The throwing spring of a ball machine is tightened by hand. This part anchors the spring's rear end and swings back by 27 degrees to stretch it.

Datum: its hinge, in (rearward, up).
- hinge: a 12 mm pin between two lugs 11 mm apart
- throwing spring: a hook of 6.5 mm wire at (-15, 99), with an opening of 12 mm to pass over the edge; it pulls forward with up to about 1,100 N
- helper spring: on a pressed-in 10 mm pin at (2, 90)
- hand lever's socket: an upright tube, 26 mm outside, its middle 28 mm behind the hinge, from 27 to 80 mm up, welded on

The socket takes the whole turning load into the hand lever, which is held in a notch. Indoor use. One per machine; 1,000 a year.

The pull makes 1,100 N × 88 mm = 97 N m about the hinge, and the plate has to hand this to the socket. At its narrowest it is 23 mm wide and 10 mm thick. Even if all 97 N m crossed there, it would see 110 MPa, which suits S355.

Ten millimetres also fills the lugs' gap with 0.5 mm on each side, and the spring's hook still passes over it.

It is laser-cut, and the holes are then drilled in a jig. The rear edge is straight and upright, 15 mm behind the hinge, so the socket's tube lies along it for two long welds. At the top the plate reaches forward to carry the spring's 12 mm eye, with 8 mm of metal in front of it. The helper's pin sits just behind, with another 8 mm between the two holes.

The part in CadQuery (millimetres):

```python
"""Tensioner."""

import cadquery as cq

PIN_D = 12
SPRING_EYE = 12
TENSION_PIVOT = (100, 320)
TENSION_EYE = (85, 419)
TENSION_T = 10
KNUCKLE_TUBE = (26, 3.8)
KNUCKLE_Y = 128
HELPER_PEG = (102, 410)
HELPER_PEG_D = 10


def outline(*corners):
    """A lever blank through corners (x, y, radius), rounded at each."""
    blank = cq.Workplane("XY").polyline([corner[:2] for corner in corners]).close().extrude(TENSION_T / 2, both=True)
    for x, y, radius in corners:
        blank = blank.edges(cq.selectors.NearestToPointSelector((x, y, 0))).fillet(radius)
    return blank


def holes(body, d, *places):
    """Round holes through the body."""
    return body.faces(">Z").workplane(origin=(0, 0, 0)).pushPoints(places).hole(d)


(y, z), back = (TENSION_EYE[0] - TENSION_PIVOT[0], TENSION_EYE[1] - TENSION_PIVOT[1]), KNUCKLE_Y - KNUCKLE_TUBE[0] / 2 - TENSION_PIVOT[0]
lever = outline((-14, -14, 12), (back, -14, 12), (back, z + 14, 8), (y - 14, z + 14, 12), (y - 14, z - 9, 8), (-8, z - 18, 4))
lever = holes(lever, PIN_D + 0.05, (0, 0))
lever = holes(lever, SPRING_EYE, (y, z))
lever = holes(lever, HELPER_PEG_D, (HELPER_PEG[0] - TENSION_PIVOT[0], HELPER_PEG[1] - TENSION_PIVOT[1]))

result = lever
```
